- Carries a 20 mm worm shaft and swings it out of a worm wheel: at least 5 mm back in about 50 degrees.
- Datum: the housing's outer face. The bore is 50 mm, widened to 52 mm for the first 58 mm. The wheel, radius 93.5 mm, has its axis 180 mm in and 105 mm beside the bore's.
- In mesh the worm's axis lies 6 mm above the bore's and 2 mm nearer the wheel.
- 35 mm thrust washers run on the sleeve's ends, 128 mm in and 44 mm out.
- A flange outside has a 59 mm recess, 4.05 mm deep, and a 51 mm bore.
- Two rings of 36 mm bore, centred on the worm, sit 13 to 44 mm out.
- From above: an oiler 47 mm in; an M12 lock screw with a 90 degree cone 24 mm in, 3 mm beyond the bore's axis. From the side away from the wheel: an M6 stop screw 11 mm in, 10 mm below the axis.
- Loads: 1.1 kN along the worm, 3.0 N m turning the sleeve.
- Sump oil stays in. 600 yearly.

A round sleeve with an offset bore can move the worm and still seal in the housing with one O-ring. The offset is √(6² + 2²) = 6.3 mm, and 50 degrees of turn draws the worm back 5.3 mm.

It is ductile iron, whose graphite helps the shaft run on hand-fed oil, turned on two centres. The wall beside the bore narrows to 7.1 mm under the O-ring groove and to 3.6 mm under the lock screw's dimple. The inner end's nearest edge, behind its 1 mm chamfer, is √(53² + 80²) = 96.0 mm from the wheel's axis, 2.5 mm clear of the wheel.

A 58 mm collar, 4 mm thick, takes the worm's thrust: 1,110 N on 518 mm² is 2.1 MPa. The outer spigot is centred on the worm, so its rings stay true to the shaft.

One flat, 16 mm from the axis, meets the stop screw at both ends of the swing. The lock screw's cone enters a dimple set 1.5 mm off the screw's line and wedges the sleeve against that stop. The dimple lies in a shallow groove, so screw marks stay below the running surface.

CAD program (FreeCAD, mm):

```python
"""Eccentric sleeve. The collar's inner face is at z = 0, the bore lies off centre toward +x.

That face lies on the housing's outer face; z runs outward, x up and y toward the wheel.
Sizes named _AT count outward from the wheel's axis."""

import math

import FreeCAD as App
import Part
from FreeCAD import Vector

EDGE = 0.5
LEAD_IN = 0.7
PLAY = 0.04
SET_PLAY = 0.02
NOSE_AT = 180
OILER_AT = 133
LOCK_AT = 156
LOCK_Y = -108
WORM_Y = -103
WORM_Z = 49
SLEEVE_Y = -105
SLEEVE_Z = 43
THROW = (WORM_Z - SLEEVE_Z, WORM_Y - SLEEVE_Y)
SLEEVE_D, SPIGOT_D, SLEEVE_AT, COLLAR_D, COLLAR_H = 50, 36, 52, 58, 4
MOUTH_D, MOUTH_AT = 52, 122  # the bore is wider where holes break in, so that the O-ring passes them untouched
STOP_AT = 169
STOP_FLAT = 16
STOP_W = 10
SHAFT_D = 20
GLAND_DEPTH = 1.6
GLAND_W = 3
SLEEVE_SEAL_AT = 106
GALLERY_W = 12
RING_AT = 193
DIAL_AT = 224
DIMPLE_Z = 19
DIMPLE_DRAW = 1.5
DIMPLE_PILOT = 5
LOCK_BAND = 14
DIMPLE = Vector(DIMPLE_Z, LOCK_Y - SLEEVE_Y - DIMPLE_DRAW, LOCK_AT - NOSE_AT)
SLEEVE_GROOVES = {"O-ring groove": (SLEEVE_D - 2 * GLAND_DEPTH, SLEEVE_SEAL_AT - NOSE_AT, GLAND_W),
                  "oil gallery": (MOUTH_D - 3, OILER_AT - NOSE_AT, GALLERY_W),
                  "relief under the lock screw": (MOUTH_D - 1, LOCK_AT - NOSE_AT, LOCK_BAND)}
X, Z = Vector(1, 0, 0), Vector(0, 0, 1)


def half_section(*corners):
    """Half a turned section through (diameter, z) corners."""
    points = [Vector(d / 2, 0, z) for d, z in corners]
    return Part.Face(Part.makePolygon(points + points[:1]))


def turn_groove(shaft, root, z, width):
    """Cuts a groove round a shaft, centred on z."""
    low = Vector(0, 0, z - width / 2)
    ring = Part.makeCylinder(root, width, low).cut(Part.makeCylinder(root / 2, width, low))
    return shaft.cut(ring)


def drill(shape, d, depth, at, way):
    """Cuts a hole from a point along a direction."""
    return shape.cut(Part.makeCylinder(d / 2, depth, at, way))


d, wide = SLEEVE_D - PLAY, MOUTH_D - PLAY
inner, step, oil, neck, end = (at - NOSE_AT for at in (SLEEVE_AT, MOUTH_AT + 1, OILER_AT, RING_AT, DIAL_AT - SET_PLAY))
sleeve = half_section((0, inner), (d - 2, inner), (d, inner + 1), (d, step),
                      (wide - 2 * EDGE, step), (wide, step + EDGE), (wide, 0), (COLLAR_D, 0), (COLLAR_D, COLLAR_H),
                      (d, COLLAR_H), (d, neck), (0, neck)).revolve(Vector(0, 0, 0), Z, 360)
for groove in SLEEVE_GROOVES.values():
    sleeve = turn_groove(sleeve, *groove)

# the lock screw's cone bears on one flank, and wedges the sleeve against its stop
sleeve = sleeve.cut(Part.makeCone(0, LOCK_BAND, LOCK_BAND, DIMPLE, X))
sleeve = drill(sleeve, DIMPLE_PILOT, LOCK_BAND, DIMPLE, X)

spigot = Part.makeCylinder((SPIGOT_D - PLAY) / 2, end - neck, Vector(*THROW, neck))
rim = [e for e in spigot.Edges if abs(e.CenterOfMass.z - end) < 0.001]
sleeve = sleeve.fuse(spigot.makeChamfer(EDGE, rim)).removeSplitter()

bore_at = Vector(*THROW, inner)
sink = SHAFT_D / 2 + LEAD_IN
sleeve = drill(sleeve, SHAFT_D, end - inner + 1, bore_at, Z)
sleeve = sleeve.cut(Part.makeCone(sink, 0, sink / math.tan(math.radians(60 / 2)), bore_at))
sleeve = drill(sleeve, 4, SLEEVE_D, Vector(0, 0, oil), X)

# this flat meets the stop screw at both ends of the swing
sleeve = sleeve.cut(Part.makeBox(SLEEVE_D, SLEEVE_D, STOP_W,
                                 Vector(-SLEEVE_D / 2, -STOP_FLAT - SLEEVE_D, STOP_AT - NOSE_AT - STOP_W / 2)))

result = sleeve.removeSplitter()
Part.show(result)
```
